A 6 mm steel deck carries the turning pedestal of a lance positioner. Two of these parts, one under each long edge, stop the deck from flexing between the frame's cross tubes.

- The cross tubes are 60 mm square, with 375 mm between their facing sides. Their tops are level and touch the deck.
- The part's centreline is 160 mm from the middle of the machine; the deck's edge is at 180 mm.
- A cross-piece, 40 mm square, butts on its inner side, centred 151 mm behind the front tube's face.
- The pedestal's axis is 83 mm behind that face. There each part takes up to 2.6 kN up or down together with 370 N m of pitching.
- It must not hang below the cross tubes.
- Welded frame, hosed down in use. 80 pieces a year.

Square tube sawn to 375 mm fits between the cross tubes and needs no other shaping. I take 40 × 40 × 2 mm in S235, which welds readily to the frame.

Treated as a beam resting on its ends, the vertical load gives 2,600 × 83 × 292 / 375 = 168 N m and the pitching 370 × 292 / 375 = 288 N m. Together that is 456 N m on a section modulus of 3,470 mm³, or about 131 MPa, a little over half the yield. The deck welded on top helps further.

At 40 mm deep the tube ends 20 mm above the underside of the cross tubes, so it is not the first thing to strike an obstacle. Its outer side lines up with the deck's edge for a straight weld. Both ends are closed by welding, so a 6 mm hole in the middle of the underside lets gas out, and later water.

The part in CadQuery (millimetres):

```python
"""Side bearer. The origin is the tube's centre, 187.5 mm behind the front cross tube's face; x points forward, z up."""

import cadquery as cq

CROSS = 60
FRONT_CROSS_X = -100
REAR_CROSS_X = -535
POST = 40
POST_WALL = 2


def box_section(side, wall, length):
    inner = side - 2 * wall
    bore = cq.Workplane("XY").box(length, inner, inner).edges("|X").fillet(wall)
    return cq.Workplane("XY").box(length, side, side).edges("|X").fillet(2 * wall).cut(bore)


def bearer(length):
    tube = box_section(POST, POST_WALL, length)
    vent = cq.Workplane("XY", origin=(0, 0, -POST / 2)).circle(6 / 2).extrude(POST_WALL)  # vent and drain
    return tube.cut(vent)


def make_side_bearer():
    return bearer(FRONT_CROSS_X - REAR_CROSS_X - CROSS)


result = make_side_bearer()
```
